If the adhesive pad behind an airlock door's glass ever lets go, 4 kg of glass must not fall out. Design a retainer for the middle of the pane's upper and lower edges. Two doors with two each make 400 a year.

Measure outward from the pane's edge, and up from the inner face of the door's steel frame. The glass lies between 5 and 20 mm up, and vacuum can draw it to 21 mm. In normal use the retainer must not touch it. Two M5 studs stand on the frame, 50 mm apart and 12 mm outside the edge. The door's folded rim begins at 22.7 mm outside. The airlock's sponge seal presses on the glass from 6.5 mm inside the edge, and the wall is 29 mm up.

The load is the pane's weight, 40 N, resting on the lower retainer with the door upright. Moist gas and mild disinfectant reach it.

The clip is a safety catch, so it surrounds the glass edge without touching it. Steel that bears on glass can start a crack.

It is a Z-shaped strip, 70 mm wide. The upright stands 2 mm outside the edge. The lip starts 21.5 mm up, which still leaves 0.5 mm when vacuum has drawn the glass out by 1 mm. The lip covers 5 mm of glass and ends 1.5 mm short of the sponge seal.

The foot is 17 mm long, takes both studs in 6 mm holes and stays clear of the door's rim.

If the pad fails, the glass drops 2 mm onto the lower upright. Its weight then acts 12.5 mm above the foot: 40 x 12.5/14 mm³ = 36 MPa across the stud holes. Sheet of 1.21 mm is ample for that. The fall itself brings 40 x 2 = 80 N mm, which can bend the steel past its yield of about 210 MPa. Across the holes it then resists with 210 x 21 mm³ = 4400 N mm, or 350 N at the glass. So it gives by 80/(350 - 40) = 0.3 mm, and still holds the pane.

Stainless steel 304 needs no coating that could chip near the seal. The clip is laser-cut, folded twice and tumbled to take off sharp edges.

The model, in build123d:

```python
"""Pane clip. Stands clear of the glass, and keeps it in the door if the pad lets go.

y runs outward from the upright's inner face, 2 mm outside the pane's edge; z runs up from the door's frame."""

from build123d import *

LINER_T = 1.21
M5_CLEAR = 6
GLASS_T = 15
TAPE_T = 5
CUT = Mode.SUBTRACT


def on(frame, points, height=0):
    return [frame * Pos(u, v, height) for u, v in points]


def grid(us, vs):
    return [(u, v) for u in us for v in vs]


def beside(points, distance):
    """A polyline moved to its left."""
    points = [Vector(p) for p in points]
    lefts = [Vector(0, 0, 1).cross(b - a).normalized() for a, b in zip(points, points[1:])]
    return [p + (m + n) * distance / (1 + m.dot(n)) for p, m, n in zip(points, lefts[:1] + lefts, lefts + lefts[-1:])]


HERE = Location()
CLIP_STUDS = on(HERE, grid([-25, 25], [10]))


def round_corner(sketch, point, radius):
    fillet(sketch.vertices().sort_by_distance(Vector(point))[0], radius)


def folded(plane, points, length, t, radii=None):
    """A folded sheet that lies left of the points; inside radii are one thickness unless given."""
    near, far = beside(points, 0), beside(points, t)
    with BuildPart() as sheet:
        with BuildSketch(plane) as section:
            Polygon(*near, *far[::-1], align=None)
            for i, r in enumerate(radii or [t] * (len(points) - 2), 1):
                turns_left = (near[i] - near[i - 1]).cross(near[i + 1] - near[i]).Z > 0
                round_corner(section, far[i] if turns_left else near[i], r)
                round_corner(section, near[i] if turns_left else far[i], r + t)
        extrude(amount=length)
    return sheet.part


def pierce(where, d, reach=7):
    with Locations(*where):
        Cylinder(d / 2, 2 * reach, mode=CUT)


lip = TAPE_T + GLASS_T + 1.5
with BuildPart() as clip:
    add(folded(Plane.YZ.offset(-35), [(-7, lip), (0, lip), (0, 0), (17, 0)], 70, LINER_T))
    pierce(CLIP_STUDS, M5_CLEAR)

result = clip.part
```
